On a drone's nose stands a satellite antenna, a film tube 21 mm across. It needs a weather cover that radio waves pass through and that survives being knocked in handling: 20 N sideways at its tip. Take the rim of the holder below as the datum. The antenna's top is 45.5 mm above it and its foot 10.5 mm below. The holder's neck is about 28.5 mm across outside, with a bore of about 26.3 mm that is open for at least 5 mm down.

The cover is fitted once, from above, and never opened again. It sees sun, dew and -20 to 60 °C. The aircraft may stand no more than 73 mm above this rim. We build 10,000 a year.

Metal would blind the antenna, and the tip gets knocked, so I choose polycarbonate for its toughness. A plain cap, closed at the top, comes straight off a core.

It stands 54 mm above the rim and is 25.4 mm across at the top, with walls of about 1.3 mm. Inside, the antenna has about 1 mm of air all round at its top, and more lower down, since the bore opens by about half a degree for the core.

At the foot a 26.2 mm spigot goes 5 mm into the holder's bore and is bonded there, which also seals it. A band 27.6 mm across sits on the rim and sets the height. The knock gives 20 x 54 = 1,080 N mm at the rim. The spigot's section modulus is about 560 mm³, so the stress is about 2 MPa. The bond is the weaker point, and needs a test. The top edge is rounded to 1.3 mm.

The part in CadQuery (millimetres):

```python
"""Antenna cover. Origin on its axis, where it seats on the holder."""

import cadquery as cq

WALL = 1.2
TOWER_TOP = 181
TOWER_D = 25.4
TOWER_BAND_D = 27.6
TOWER_BAND_TOP = 134
NECK_TOP = 127
SPIGOT_D, SPIGOT_H = 26.2, 5

r, band, spigot, height, step = TOWER_D / 2, TOWER_BAND_D / 2, SPIGOT_D / 2, TOWER_TOP - NECK_TOP, TOWER_BAND_TOP - NECK_TOP
cover = (
    cq.Workplane("XZ")
    .polyline([(0, height), (0, height - WALL), (r - WALL - 0.1, height - WALL), (r - WALL + 0.45, -SPIGOT_H), (spigot - 0.05, -SPIGOT_H), (spigot, 0), (band, 0),
               (band - 0.1, step), (r + 0.4, step + 2), (r, height)])
    .close()
    .revolve(360, (0, 0), (0, 1))
    .edges(">Z")
    .fillet(1.3)
)

result = cover
```
